An aluminium air piston is clamped to the end of a steel rod by this bolt, which must also stop air leaking along its own hole at up to 6 bar. Measured from the seat under the head, the rod begins 1.05 mm ahead, beyond a 3.2 mm hole, and has an M3 thread 6 mm deep; the head lies in a 5.5 mm bore that runs 2.2 mm back and has a corner radius of 0.2 mm at the seat, and a fixed cap stands 2.8 mm behind the seat. A 4 x 0.8 mm O-ring does the sealing, the piston pulls back with 104 N at 120 cycles a minute, and the yearly need is 1,500.

A standard M3 cap screw has no seal groove in its head, so the bolt is turned from stainless 420 and hardened. The head is 5.4 mm across and 2.4 mm high, which leaves 0.4 mm to the cap.

The groove has a 4.2 mm floor. In the 5.5 mm bore that leaves 0.65 mm for the 0.8 mm cord, a squeeze of 19 %. A 2.5 mm hexagon socket, 1.4 mm deep, still has 0.66 mm of metal between its corners and the groove.

A 0.2 mm chamfer under the head clears the bore's corner radius, so the head seats flat. The 6 mm shank reaches 4.95 mm into the rod. Tightened to 0.6 N m it clamps with about 0.6 / (0.2 × 0.003) = 1,000 N, far above the 104 N pull, so the joint doesn't open as long as that force lasts. The 2.3 mm relief then sees about 240 MPa.

It may not last. At that stress the 1.2 mm long relief stretches by only 240 / 200,000 × 1.2 = 0.0014 mm, and a few micrometres of settling in the faces and threads can take most of the clamp force. The thread therefore gets a medium-strength threadlocker that cures on stainless steel, so that the bolt can't work loose. Even with no clamp force left, the 104 N puts only 25 MPa on the relief.

CAD program (CadQuery, mm):

```python
"""Piston bolt."""

import math

import cadquery as cq

EDGE = 0.2
BORE_PLAY = 0.1  # before anodising, which takes 0.025 on each aluminium piece
PISTON_BOLT_BORE_D = 5.5
BOLT_THREAD = 3
BOLT_L = 6
BOLT_HEAD_D = PISTON_BOLT_BORE_D - BORE_PLAY
BOLT_HEAD_H = 2.4
BOLT_SEAT_CHAMFER = 0.2  # under the head: clears the corner radius of the piston's bore, so that the head seats flat
BOLT_GROOVE_D = 4.2
BOLT_GROOVE_W = 1.1
BOLT_GROOVE_AT = 0.5
BOLT_RELIEF_D = 2.3
BOLT_RELIEF_W = 1.2
BOLT_KEY = 2.5  # ISO 2936 hexagon key
BOLT_KEY_DEPTH = 1.4

head, shank, relief, groove = BOLT_HEAD_D / 2, BOLT_THREAD / 2, BOLT_RELIEF_D / 2, BOLT_GROOVE_D / 2
tip = shank - relief
bolt = (
    cq.Workplane("XZ")
    .polyline([
        (0, -BOLT_L), (relief, -BOLT_L), (shank, tip - BOLT_L), (shank, -BOLT_RELIEF_W), (relief, -BOLT_RELIEF_W), (relief, 0),
        (head - BOLT_SEAT_CHAMFER, 0), (head, BOLT_SEAT_CHAMFER),
        (head, BOLT_GROOVE_AT), (groove, BOLT_GROOVE_AT), (groove, BOLT_GROOVE_AT + BOLT_GROOVE_W),
        (head, BOLT_GROOVE_AT + BOLT_GROOVE_W), (head, BOLT_HEAD_H - EDGE), (head - EDGE, BOLT_HEAD_H), (0, BOLT_HEAD_H),
    ])
    .close()
    .revolve(360, (0, 0), (0, 1))
)
key = (
    cq.Workplane("XY", origin=(0, 0, BOLT_HEAD_H))
    .polygon(6, BOLT_KEY / math.cos(math.pi / 6))
    .extrude(-BOLT_KEY_DEPTH)
)

result = bolt.cut(key)
```
